The turning body of a belt-driven desktop arm carries the shoulder and three NEMA 17 motors. Measure from the underside of its floor, on the vertical axis. The floor sits on a 76 mm bearing cup with four M3 threads on a 70 circle, its top 3.85 up, and takes a 20 mm post with flats 10 apart, left and right. Three M3 screws hold the post from below: two at 9 left, 10 ahead and 10 behind, and one at 13.5 right. Inside the cup a fixed hub rises to 4.85 up. A fixed drum of 43.5 radius lies 0.5 below, and the bench 63.5 below. Behind the drum a box 50 wide reaches 95 back from the axis and carries the waist's motor, 68.6 back and its top 33.5 up. The body turns 95 degrees right and 33 left, where it meets a lug on the drum. The horizontal shoulder axis is 60 forward and 34.5 up: an 8 mm shaft with a 5.5 mm long keyed end, through a 59 mm stack of hubs. One motor is level with it, 66.5 behind. Two more are 68.6 below it, one outside each side; the left one comes on a plate held by two M3 screws. The motors need 3 mm of belt travel. Each of the three hubs has a TO-92S home switch, and the six leads of motors and switches go down beside the post. The arm puts 1.2 N m on the shoulder and must stop 5 degrees below level and 60 past upright. 50 a year.

Two cheeks hold the shaft at both ends and reach down past the drum to the low motors, ending 3 mm above the bench. They stand 61 apart, and low cones touch only the outermost inner rings of the 59 mm stack. At 9.5 thick they can sink the shaft's 5.5 mm keyed end and the 6 mm holes for inserts.

It is one PETG print, made upside down on the cheeks' top edges, so the floor's underside with the cup's seat comes out clean. Both shaft holes are reamed in one pass.

The rear motor hangs on a 6 mm wall with a 45-degree edge, by three screws. The right motor bolts to its cheek from inside, and openings in the left cheek let the driver through. Two of its screws lie only 1 mm ahead of the drum, so they take a long 2 mm ball-ended key, held about a degree askew with its outer end forward. The left motor's plate then closes that way, so it is screwed on from outside. A saddle on the floor stops the arm at both ends.

The model, in CadQuery:

```python
"""Turret. z = 0 is the bench, 63.5 below the floor's underside; x points forward and y left, so the near cheek is the right one and the far cheek the left."""

import math
import cadquery as cq

LEAD_IN = 0.4
PRINT_PLAY = 0.3  # where a print slips over its mate
GAP = 1  # between hubs, and between a hub and a cheek
SHOULDER_RANGE = (-5, 150)
DISC_D = 41
LOW_CENTRES = 68.6  # 224 mm loop
SHOULDER_CENTRES = 66.5  # 220 mm loop
TENSION = 3  # travel of each motor in its slots
MOTOR_W = 42
MOTOR_CORNER = 5
MOTOR_HOLES = 31
PILOT_D, PILOT_H = 22, 2
PULLEY_D = 16
PLUG_WAY = (11, 5)  # passes a JST PHR-4 on its lead
M3_CLEAR = 3.4
M3_GRIP = 3.5
WASHER_ROOM = 7.5
INSERT_L = 4
M3_INSERT_D = 4
WAIST_BEARING = (50.8, 63.5, 6.35, 56.9)  # KA020XP0, four-point contact: takes weight, belt pull and tilting moment
_, WAIST_D, WAIST_W, _ = WAIST_BEARING
COVER_H = 8
BASE_H = 55
BASE_R = 43.5
ROOF_Z = COVER_H + BASE_H
WAIST_Z = ROOF_Z - 2
LIP_W = 2
CUP_D = 76
RING_PCD = 70
POST_D = 20
POST_FLATS = 10
DUCT = (12.5, 8)
DUCT_R = 3
DUCT_Y = (POST_FLATS + DUCT[1]) / 2
POST_SCREWS = [(-10, 9), (10, 9), (0, -13.5)]
FLOOR_Z, FLOOR_TOP = ROOF_Z + 0.5, ROOF_Z + 10
RING_TOP = WAIST_Z + WAIST_W
RELIEF_Z, FLOOR_BOSS_D = 69, 34  # room over the bearing's hub, and the boss that takes the post
TURRET_W, CHEEK_T = 80, 9.5
CHEEK_Y = TURRET_W / 2 - CHEEK_T
CHEEK_X0, CHEEK_X1, CHEEK_Z0, CHEEK_Z1, CHEEK_R = 19, 81, 3, 123, 12
CHEEK_STEP_X, CHEEK_STEP_Z, GUSSET = 33, 43, 9.5
SHOULDER = (60, 98)
MOTOR_WALL_Y, MOTOR_WALL_T, MOTOR_WALL_X0, MOTOR_WALL_X1 = 27, 6, 3, 24
RING_SINK_D, WALL_ROUND = 8, 1.5
SHOULDER_MOTOR = (SHOULDER[0] - SHOULDER_CENTRES, SHOULDER[1])
LOW_MOTOR = (SHOULDER[0], SHOULDER[1] - LOW_CENTRES)
LEAD_SLOT_AT, WALL_SLOT_X = (43, 58), -2  # motor leads through the cheeks and under the wall
JACK_Z = SHOULDER[1] + 8
EAR_SCREWS = [(34, -6), (34, 6)]
TIE_Y = 16.3
TIE_W = 2.5
TIE_T = 1
TIE_EYE = (3, 5.6, 2.6)
SADDLE_Y, SADDLE_W, SADDLE_R, SADDLE_X = -8, 7, DISC_D / 2 + GAP, 24
STOP_ANGLE = 245
LUG_R = 25.5
LINK_W = 20
LINK_START = 22.5
TAB_T = 3
TAB_W = LINK_W + 2 * TAB_T
ROOT_RIB = 1.5
SHOULDER_SINK, KEYED_COLLAR = 5.5, (12.4, 3, 8.6)  # diameter, thickness and flats: the cheek holds it while its screw is driven
SPACER_D = 11
SLIP_D = 8.03
HALL = (3, 4.1, 1.5)  # TO-92S
HALL_ROOM, HALL_ANGLE, HALL_WAY = 0.2, 225, 32
FLAG_R = 17.3


def polar(r, angle, start=(0, 0)):
    return start[0] + r * math.cos(math.radians(angle)), start[1] + r * math.sin(math.radians(angle))


MOTOR_SCREWS = [(x * MOTOR_HOLES / 2, y * MOTOR_HOLES / 2) for x, y in ((1, 1), (1, -1), (-1, -1), (-1, 1))]
RING_SCREWS = [polar(RING_PCD / 2, a) for a in (0, 90, 180, 270)]


def flatted(plane, d, flats, depth):
    """A round with two flats."""
    return cq.Workplane(plane).circle(d / 2).extrude(depth).intersect(cq.Workplane(plane).rect(2 * d, flats).extrude(depth))


def motor_slots(plane, width, depth, screws=MOTOR_SCREWS, offset=0):
    """Slots along the plane's x, at a motor's screws."""
    return cq.Workplane(plane).workplane(offset=offset).pushPoints(screws).slot2D(TENSION + width, width).extrude(depth)


def across(point, y, angle=0, facing=1):
    """A plane square to y at a point (x, z): its x is tilted up from forward by the angle, its z points left (facing 1) or right (-1)."""
    c, s = polar(1, angle)
    return cq.Plane(origin=(point[0], y, point[1]), xDir=(c, 0, s), normal=(0, facing, 0))


half = TURRET_W / 2
motor_x0, foot = LOW_MOTOR[0] - MOTOR_W / 2, MOTOR_CORNER

# wall of the shoulder motor, slanted at 45 degrees and cut to the floor's round
turret = (
    cq.Workplane("XZ", origin=(0, MOTOR_WALL_Y, 0))
    .polyline([(-half, FLOOR_TOP), (MOTOR_WALL_X1, FLOOR_TOP), (MOTOR_WALL_X1, CHEEK_Z1), (MOTOR_WALL_X0, CHEEK_Z1),
               (-half, CHEEK_Z1 - MOTOR_WALL_X0 - half)])
    .close()
    .extrude(MOTOR_WALL_T)
    .intersect(cq.Workplane("XY").circle(BASE_R).extrude(CHEEK_Z1 + 1))
)
turret = turret.union(
    cq.Workplane("XY", origin=(CHEEK_X0, MOTOR_WALL_Y, FLOOR_TOP))
    .box(MOTOR_WALL_X1 - CHEEK_X0, CHEEK_Y - MOTOR_WALL_Y, CHEEK_Z1 - FLOOR_TOP, centered=False)
)

# floor
floor_plane = cq.Plane.XY(origin=(0, 0, FLOOR_Z))
floor_t = FLOOR_TOP - FLOOR_Z
floor = (
    cq.Workplane(floor_plane)
    .circle(BASE_R)
    .extrude(floor_t)
    .intersect(cq.Workplane(floor_plane).rect(TURRET_W, TURRET_W).extrude(floor_t))
    .union(cq.Workplane(floor_plane).box(half, TURRET_W, floor_t, centered=(False, True, False)))
)
turret = turret.union(floor)

# cheeks, and the gusset of the near one
for side in (-1, 1):
    cheek = (
        cq.Workplane("XZ", origin=(0, side * (half - CHEEK_T / 2), 0))
        .polyline([(CHEEK_X0, FLOOR_Z), (CHEEK_STEP_X, FLOOR_Z), (CHEEK_STEP_X, CHEEK_STEP_Z), (motor_x0, CHEEK_STEP_Z),
                   (motor_x0, CHEEK_Z0 + foot), (motor_x0 + foot, CHEEK_Z0), (CHEEK_X1 - foot, CHEEK_Z0), (CHEEK_X1, CHEEK_Z0 + foot),
                   (CHEEK_X1, CHEEK_Z1), (CHEEK_X0, CHEEK_Z1)])
        .close()
        .extrude(CHEEK_T / 2, both=True)
        .edges("|Y and >X and >Z")
        .fillet(CHEEK_R)
    )
    turret = turret.union(cheek)
turret = turret.union(
    cq.Workplane("XZ", origin=(0, -CHEEK_Y, 0))
    .polyline([(CHEEK_X0 - GUSSET, FLOOR_TOP), (CHEEK_X0, FLOOR_TOP), (CHEEK_X0, FLOOR_TOP + GUSSET)])
    .close()
    .extrude(CHEEK_T)
)

# the wall's end and the far cheek's edge are rounded
rounded = ((MOTOR_WALL_X1, MOTOR_WALL_Y - MOTOR_WALL_T), (CHEEK_X0, half))
turret = (
    turret.edges("|Z")
    .filter(lambda e: e.Center().z > FLOOR_TOP and (round(e.Center().x), round(e.Center().y)) in rounded)
    .fillet(WALL_ROUND)
)

# seat of the bearing's cup, with its screws, and room over the hub
cup, ring_r, boss = (CUP_D + PRINT_PLAY) / 2, WAIST_D / 2 - LIP_W, FLOOR_BOSS_D / 2
turret = turret.cut(
    cq.Workplane("XZ")
    .polyline([(boss, FLOOR_Z), (cup + LEAD_IN, FLOOR_Z), (cup, FLOOR_Z + LEAD_IN), (cup, RING_TOP), (ring_r, RING_TOP), (ring_r, RELIEF_Z),
               (boss, RELIEF_Z)])
    .close()
    .revolve(360, (0, 0, 0), (0, 1, 0))
)
turret = (
    turret.copyWorkplane(cq.Workplane("XY", origin=(0, 0, FLOOR_TOP)))
    .pushPoints(RING_SCREWS)
    .cboreHole(M3_CLEAR, RING_SINK_D, FLOOR_TOP - RING_TOP - M3_GRIP, FLOOR_TOP - RING_TOP)
)

# hole for the post's flats, and its inserts
turret = turret.cut(flatted(floor_plane, POST_D + PRINT_PLAY, POST_FLATS + PRINT_PLAY, floor_t))
turret = turret.edges(
    cq.selectors.BoxSelector((-POST_D / 2 - 1, -POST_FLATS / 2 - 1, FLOOR_Z - 0.5), (POST_D / 2 + 1, POST_FLATS / 2 + 1, FLOOR_Z + 0.5),
                             boundingbox=True)
).chamfer(LEAD_IN)
turret = turret.cut(cq.Workplane(floor_plane).pushPoints(POST_SCREWS).circle(M3_INSERT_D / 2).extrude(INSERT_L + 2))

# motor faces: NEMA 17. The far cheek only makes room for screw heads, and lets a driver through to the near motor.
wall, near, far = across(SHOULDER_MOTOR, MOTOR_WALL_Y, 0, -1), across(LOW_MOTOR, -half, 90), across(LOW_MOTOR, half, 90, -1)
for face, depth, screws, grip in ((wall, MOTOR_WALL_T, MOTOR_SCREWS[:3], M3_GRIP), (near, CHEEK_T, MOTOR_SCREWS, M3_GRIP),
                                  (far, CHEEK_T, MOTOR_SCREWS, 0)):
    turret = (
        turret.cut(motor_slots(face, PILOT_D + 0.5, PILOT_H + 0.5 if face is wall else depth, [(0, 0)]))
        .cut(motor_slots(face, PULLEY_D + 0.6, depth, [(0, 0)]))
        .cut(motor_slots(face, M3_CLEAR, depth, screws))
        .cut(motor_slots(face, WASHER_ROOM, depth - grip, screws, grip))
    )
turret = turret.cut(
    cq.Workplane(across(LOW_MOTOR, half, 90)).pushPoints(EAR_SCREWS).circle(M3_INSERT_D / 2).extrude(-(INSERT_L + 2))
)
jack = cq.Workplane("YZ", origin=(CHEEK_X0, (TURRET_W - CHEEK_T) / 2, JACK_Z))
turret = turret.cut(jack.circle(M3_INSERT_D / 2).extrude(INSERT_L + 0.5))
jack = cq.Workplane("YZ", origin=(CHEEK_X0, (TURRET_W - CHEEK_T) / 2, JACK_Z))
turret = turret.cut(jack.circle(M3_CLEAR / 2).extrude(CHEEK_X1 - CHEEK_X0))

# shoulder shaft: cones that lead the hubs in and touch only the inner rings, and a pocket for its collar
boss_h, (collar, _, flats) = GAP - PRINT_PLAY / 2, KEYED_COLLAR
for side in (-1, 1):
    turret = turret.union(
        cq.Workplane(obj=cq.Solid.makeCone(SPACER_D / 2 + GAP, SPACER_D / 2, boss_h,
                                           cq.Vector(SHOULDER[0], side * CHEEK_Y, SHOULDER[1]), cq.Vector(0, -side, 0)))
    )
turret = turret.cut(
    cq.Workplane(obj=cq.Solid.makeCone(SLIP_D / 2 + LEAD_IN, SLIP_D / 2, LEAD_IN,
                                       cq.Vector(SHOULDER[0], CHEEK_Y - boss_h, SHOULDER[1]), cq.Vector(0, 1, 0)))
)
front = across(SHOULDER, -half)
turret = turret.cut(cq.Workplane(front).circle(SLIP_D / 2).extrude(TURRET_W))
turret = turret.cut(flatted(front, collar + PRINT_PLAY, flats + PRINT_PLAY, SHOULDER_SINK))

# saddle: the arm's flank lands on its top, and a lug on the arm's hub meets it from below
lean, flank = SHOULDER_RANGE[1], TAB_W / 2 + ROOT_RIB
inner, outer = (polar(flank, lean + 90, polar(x, lean, SHOULDER)) for x in (math.sqrt(SADDLE_R ** 2 - flank ** 2), LINK_START))
inner_angle = lean + math.degrees(math.asin(flank / SADDLE_R))
turret = turret.union(
    cq.Workplane("XZ", origin=(0, SADDLE_Y, 0))
    .polyline([inner, outer, (SADDLE_X, FLOOR_TOP), (half, FLOOR_TOP), (half, FLOOR_Z), polar(LUG_R + GAP, STOP_ANGLE, SHOULDER),
               polar(SADDLE_R, STOP_ANGLE, SHOULDER)])
    .threePointArc(polar(SADDLE_R, (STOP_ANGLE + inner_angle) / 2, SHOULDER), inner)
    .close()
    .extrude(SADDLE_W / 2, both=True)
)

# grooves of the home switches
hall_edge = (HALL[0] + HALL_ROOM) / 2
turret = turret.cut(
    cq.Workplane(across(SHOULDER, SADDLE_Y - hall_edge, HALL_ANGLE))
    .center(SADDLE_R - 1, 0)
    .box(HALL[2] + 1, HALL[1] + HALL_ROOM, SADDLE_W, centered=(False, True, False))
)
for side in (-1, 1):
    turret = turret.cut(
        cq.Workplane(across(SHOULDER, side * (CHEEK_Y + HALL[2]), HALL_ANGLE, -side))
        .center(FLAG_R - hall_edge, 0)
        .box(HALL_WAY - FLAG_R, HALL[1] + HALL_ROOM, HALL[2], centered=(False, True, False))
    )

# ways for the leads, and the eye of their tie
turret = turret.cut(
    cq.Workplane("XY", origin=(0, DUCT_Y, FLOOR_Z))
    .box(DUCT[0], DUCT[1], floor_t, centered=(True, True, False))
    .edges("|Z")
    .fillet(DUCT_R)
)
turret = turret.cut(
    cq.Workplane("XY", origin=(0, DUCT_Y - DUCT[1] / 2, FLOOR_Z)).box(DUCT[0], DUCT[1], floor_t, centered=(True, True, False))
)
turret = turret.cut(
    cq.Workplane("XY", origin=(LEAD_SLOT_AT[0], 0, LEAD_SLOT_AT[1]))
    .box(PLUG_WAY[1], TURRET_W, PLUG_WAY[0])
    .edges("|Y")
    .fillet(1)
)
turret = turret.cut(
    cq.Workplane("XY", origin=(WALL_SLOT_X, MOTOR_WALL_Y - MOTOR_WALL_T, FLOOR_TOP))
    .box(PLUG_WAY[0], MOTOR_WALL_T, PLUG_WAY[1], centered=(True, False, False))
)
tie = cq.Plane.XY(origin=(0, TIE_Y, FLOOR_TOP))
turret = turret.union(cq.Workplane(tie).box(*TIE_EYE, centered=(True, True, False)))
turret = turret.cut(cq.Workplane(tie).box(TIE_EYE[0], TIE_W + PRINT_PLAY, TIE_T + PRINT_PLAY, centered=(True, True, False)))

result = turret
```
